A tool magazine of about 290 kg hangs on the vertical bracket of a machining centre; four M16 screws clamp it and carry its weight, and two of these parts, one above the other, fix its position sideways. Each sits in a round-ended pocket in the magazine's cast-iron foot, 50 mm long, 18 mm wide and 6 mm deep, and enters the bracket's vertical 18 mm keyway, reaching at most 12 mm above the pocket's floor. Sideways play may be 0.03 mm in either slot, a fitter must be able to guide the hanging magazine on, the part must stay in the foot when the magazine comes off again, and coolant mist reaches it; 1,200 are needed a year.

The part has to fit two 18 mm slots closely, but it carries no weight, because the keyway runs vertically. I make it 17.98 mm wide, which leaves 0.02 mm of play in each slot. It is milled from C45 flat bar, with both long sides finished in one set-up so that they come out parallel, and then blackened.

Its ends are round like the pocket's, and at 49.8 mm it is 0.2 mm shorter, so only the sides locate. The height of 11 mm leaves 5 mm standing out of the foot. A 0.8 mm chamfer round the top leads it into the keyway while the magazine still hangs on its hoist.

One M6 cap screw in the middle keeps the key in the foot. Its head is 6 mm high and sits in a counterbore 6.5 mm deep, so it stays 0.5 mm below the top and cannot touch the keyway's floor.

CAD program (FreeCAD, mm):

```python
"""Locating key."""

import FreeCAD as App
import Part
from FreeCAD import Vector

KEY_W = 18
KEY_L = 50
KEY_H = 11


def slot(centres, width):
    x = centres / 2
    r = width / 2
    return Part.Face(Part.Wire([
        Part.LineSegment(Vector(-x, -r, 0), Vector(x, -r, 0)).toShape(),
        Part.Arc(Vector(x, -r, 0), Vector(x + r, 0, 0), Vector(x, r, 0)).toShape(),
        Part.LineSegment(Vector(x, r, 0), Vector(-x, r, 0)).toShape(),
        Part.Arc(Vector(-x, r, 0), Vector(-x - r, 0, 0), Vector(-x, -r, 0)).toShape(),
    ]))


key = slot(KEY_L - KEY_W - 0.2, KEY_W - 0.02).extrude(Vector(0, 0, KEY_H))
key = key.makeChamfer(0.8, [e for e in key.Edges if e.CenterOfMass.z > KEY_H - 0.01])
key = key.cut(Part.makeCylinder(3.3, KEY_H))
key = key.cut(Part.makeCylinder(5.5, 6.5, Vector(0, 0, KEY_H - 6.5)))

result = key
Part.show(result)
```
